The deck of our small research vehicle needs something to stand on along the top of each side wall of the steel tub. The wall is 2 mm thick and 648 mm long. Measure along it from its rear end and outward from its inner face.

M4 screws come down through the deck at 63, 110, 240, 370, 520 and 621 mm, all 14 mm out. The first and last hold only end caps. Nobody can reach under them once the deck is on. The deck is flat to 29 mm out.

A stop button, 22 mm thick, is fixed in the deck's flank at 455 mm. It reaches inward to 11 mm from the wall's inner face and must pass when the deck is lowered or lifted.

Each side carries 245 N, three times that on a bump. The vehicle is used outdoors. We need 200 a year, for left and right.

The load hangs 12 mm outside the wall, so a flat strip welded on the wall's top edge is enough. I cut it by laser from 2 mm S235, which welds to the tub and is coated with it.

On a bump each of the four loaded screws brings about 184 N. At 12 mm, on some 30 mm of strip, that is 110 MPa.

The strip is 28 mm wide, so the screw line runs down its middle. The six 5.4 mm holes take self-clinching M4 nuts, since no spanner gets underneath.

A notch 40 mm long leaves only 6 mm of width at the stop button. The deck can then drop straight down with the button fitted, with about 5 mm to spare. The outer corners are rounded by 3 mm.

The piece is flat and has no upper side until the nuts go in. Turned over, it fits the other wall.

CAD program (build123d, mm):

```python
"""Ledge, as it lies on the left wall: the wall's rear end is at X = -350, its inner face at Y = 94 and its top edge at Z = 0."""

from build123d import *

Z = Vector(0, 0, 1)
UP = (Align.CENTER, Align.CENTER, Align.MIN)
CUT = Mode.SUBTRACT
CLINCH = {3: 4.2, 4: 5.4, 6: 8.7}  # holes for self-clinching nuts
TUB_T = 2
TUB_Y = 96
TUB_REAR = -350
TUB_FRONT = 298
FLANGE_Y = 122
TUB_IN = TUB_Y - TUB_T
STOP_X = 105
RAIL_Y = 108
RAIL_REAR = -276
RAIL_FRONT = 260
RAIL_SCREWS = (-240, -110, 20, 170)
CAP_SCREW = 11
DECK_SCREWS = (*RAIL_SCREWS, RAIL_REAR - CAP_SCREW, RAIL_FRONT + CAP_SCREW)


def outline(corners):
    """A flat face through corners (x, y, z); a fourth number rounds that corner."""
    face = Face(Wire.make_polygon([c[:3] for c in corners]))
    for radius in {c[3] for c in corners if len(c) > 3}:
        spots = [Vector(c[:3]) for c in corners if c[3:] == (radius,)]
        face = face.fillet_2d(radius, [v for v in face.vertices() if any((Vector(v) - p).length < 1e-4 for p in spots)])
    return face


def drawn(plane, corners):
    """Corners (u, v) or (u, v, radius) of a sketch on a plane, in space."""
    return [(*plane.from_local_coords(c[:2]), *c[2:]) for c in corners]


def slab(plane, corners, amount, mode=Mode.ADD, **words):
    extrude(outline(drawn(plane, corners)), amount, dir=plane.z_dir, mode=mode, **words)


def holes(d, points, way, depth):
    with Locations(*[Plane(p, z_dir=way) for p in points]):
        Cylinder(d / 2, depth, align=UP, mode=CUT)


def pierce(d, points, way):
    """Holes through the sheet at these points."""
    holes(d, [Vector(p) - Vector(way).normalized() * 4.5 for p in points], way, 9)


with BuildPart() as ledge:
    notch = [(STOP_X + 20, FLANGE_Y, 3), (STOP_X + 20, TUB_Y + 4, 3), (STOP_X - 20, TUB_Y + 4, 3), (STOP_X - 20, FLANGE_Y, 3)]  # for the stop button
    slab(Plane.XY, [(TUB_REAR, TUB_IN), (TUB_FRONT, TUB_IN), (TUB_FRONT, FLANGE_Y, 3), *notch, (TUB_REAR, FLANGE_Y, 3)], TUB_T)
    pierce(CLINCH[4], [(x, RAIL_Y, 0) for x in DECK_SCREWS], Z)

result = ledge.part
```
